This is the moving block of a level screw slide. It carries the mast of a small stacker, 100 of which are built a year.

Datum: the screw's axis, at the middle of the block's length.

- Rods: two of 10 mm at ±30 mm to the sides. Each runs in two ball bushings, 19 mm across and 29 mm long.
- Nut: body 18 x 25 mm, with a flange on the right-hand end and four M4 screws at ±10, ±10 mm.
- Mast foot: on a face 16 mm above the axis, with M4 screws at ±23 mm along and ±16.5 mm across. Two 4 mm dowels locate it, at (-23, -38) and (23, 38).
- Sensor flag: below, two M3 screws at ±6 mm along, 37 mm to the front.
- Room: 17 mm below the axis, 50 mm to the rear, and 43 mm to the front, where the slide's sensors reach in. The rods are free over 376 mm, and 300 mm of travel is needed.
- Worst load: 66 N along the slide, held 500 mm above the screw.

The tall mast makes tilting the main load: 66 N x 500 mm = 33 N m. Two bushings on each rod take it, and the farther apart they are, the better. The travel allows a block of up to 76. It is 60 long, which puts the bushings' middles 31 apart with their ends flush. Each then takes 33,000 / 31 / 2 = 530 N, which is near what this size stands at rest.

The block is milled 6061, 84 wide and 32 high. Both 19 H7 bushing bores and the 18 H7 nut bore go right through, parallel to each other. The bushing bores have no shoulder, so the bushings are set in them with retaining compound.

The mast's M4 threads stand at ±16.5, in the solid metal between nut and bushing bores, so they can be 9.5 deep. The dowels lie at 38, where the bushing bore curves away and leaves depth for 6 mm of press fit. The flag's threads use the same spot underneath.

The model, in build123d:

```python
"""Travel carriage."""

import math
from collections import namedtuple
from build123d import *

X = Vector(1, 0, 0)
Z = Vector(0, 0, 1)
BOTH = (-1, 1)
PITCH = {2: 0.4, 3: 0.5, 4: 0.7, 5: 0.8, 8: 1.25, 16: 1.5}
CORE = {2: 1.6, 3: 2.5, 4: 3.3, 5: 4.2, 8: 6.8, 16: 14.5}
LEAD_IN = 0.5
DOWEL_D, DOWEL_L, DOWEL_Y, DOWEL_FIT = 4, 12, 38, 0.02
PLATE_H = 32
ROD_Y = 30
NUT_D = 18
NUT_HOLE = 10
BUSH_D = 19
CARRIAGE_W = 84
TRAVEL_CARRIAGE_L = 60
SADDLE_BOLT_X = 23
SADDLE_BOLT_Y = 16.5
FLAG_HOLE = 6
FLAG_Y = -37
Bore = namedtuple("Bore", "at way d depth through thread thread_depth seat seat_depth sink fit ream ream_depth", defaults=(True, 0, 0, 0, 0, 0, False, 0, 0))


def tapped(m, at, way, length, through=False):
    return Bore(Vector(at), way, CORE[m], length if through else length + 2 * PITCH[m], through, m, length)


def seat(d, at, way, depth, through=False):
    """An H7 bore with a lead-in."""
    return Bore(Vector(at), way, d, depth, through, sink=d + 2 * LEAD_IN, fit=True)


def pin_hole(d, fit, at, way, length):
    """A blind hole for a dowel of diameter d, reamed to d + fit."""
    return Bore(Vector(at), way, d - 0.2, length + 1, False, sink=d + 0.6, ream=d + fit, ream_depth=length)


def hole_section(hole):
    """(radius, depth) from the mouth down: countersink; counterbore, thread or reamed length; the hole; and the drill's point under a blind thread or dowel."""
    r, wide, deep = hole.d / 2, (hole.thread or hole.seat or hole.ream) / 2, hole.thread_depth or hole.seat_depth or hole.ream_depth
    if wide and deep >= hole.depth:
        r, wide = wide, 0
    top, point = wide or r, 0.3 * hole.d if (hole.thread or hole.ream) and not hole.through else 0
    mouth = [(hole.sink / 2, 0), (top, hole.sink / 2 - top)] if hole.sink else [(top, 0)]
    return [(0, 0), *mouth, *([(wide, deep), (r, deep)] if wide else []), (r, hole.depth), (0, hole.depth + point)]


def cut_holes(holes):
    add([Plane(hole.at, z_dir=hole.way) * Solid.revolve(outline_face(hole_section(hole), Plane.XZ), 360, Axis.Z) for hole in holes], mode=Mode.SUBTRACT)


def corners(outline):
    """For each (x, y) or (x, y, radius) of a closed outline: where its arc starts, its middle, its end, and the radius (negative if it turns right)."""
    points = [Vector(p[0], p[1]) for p in outline]
    for before, here, after, given in zip(points[-1:] + points, points, points[1:] + points[:1], outline):
        r = given[2] if len(given) > 2 else 0
        if not r:
            yield here, here, here, 0
            continue
        back, on = (before - here).normalized(), (after - here).normalized()
        half = math.acos(back.dot(on)) / 2
        middle = here + (back + on).normalized() * (r / math.sin(half) - r)
        yield here + back * (r / math.tan(half)), middle, here + on * (r / math.tan(half)), math.copysign(r, on.cross(back).Z)


def outline_face(outline, plane=Plane.XY, holes=()):
    def wire(points):
        arcs, edges = list(corners(points)), []
        for (start, middle, end, r), following in zip(arcs, arcs[1:] + arcs[:1]):
            if r:
                edges.append(Edge.make_three_point_arc(start, middle, end))
            if (following[0] - end).length > 1e-6:
                edges.append(Edge.make_line(end, following[0]))
        return Wire(edges)

    return plane * Face(wire(outline), [wire(hole) for hole in holes])


def prism(outline, length, plane=Plane.XY, mode=Mode.ADD, holes=()):
    """Extrudes an outline along its plane's normal."""
    extrude(outline_face(outline, plane, holes), length, dir=plane.z_dir, mode=mode)


def oblong(x0, x1, y0, y1, r=0):
    return [(x0, y0, r), (x1, y0, r), (x1, y1, r), (x0, y1, r)]


def carriage_outline(length):
    return oblong(-length / 2, length / 2, -CARRIAGE_W / 2, CARRIAGE_W / 2, 1)


def carriage_holes(length, side):
    """side: the face along z that carries the flag. The nut's flange lies on the end -side * x."""
    end, way = -side * length / 2, X * side
    bores = [seat(d, (end, y, 0), way, length, True) for d, y in ((NUT_D, 0), (BUSH_D, -ROD_Y), (BUSH_D, ROD_Y))]
    nut = [tapped(4, (end, i * NUT_HOLE, j * NUT_HOLE), way, 8.5) for i in BOTH for j in BOTH]
    return [*bores, *nut, *(tapped(3, (i * FLAG_HOLE, FLAG_Y, side * PLATE_H / 2), Z * -side, 5.6) for i in BOTH)]


SADDLE_DOWEL_SPOTS = [(side * SADDLE_BOLT_X, side * DOWEL_Y) for side in BOTH]
TRAVEL_DOWELS = [pin_hole(DOWEL_D, -DOWEL_FIT, (x, y, PLATE_H / 2), -Z, DOWEL_L / 2) for x, y in SADDLE_DOWEL_SPOTS]
TRAVEL_CARRIAGE_HOLES = [
    *carriage_holes(TRAVEL_CARRIAGE_L, -1), *TRAVEL_DOWELS,
    *(tapped(4, (i * SADDLE_BOLT_X, j * SADDLE_BOLT_Y, PLATE_H / 2), -Z, 9.5) for i in BOTH for j in BOTH),
]
length = TRAVEL_CARRIAGE_L
holes = TRAVEL_CARRIAGE_HOLES

with BuildPart() as body:
    prism(carriage_outline(length), PLATE_H, Plane.XY.offset(-PLATE_H / 2))
    cut_holes(holes)

result = body.part
```
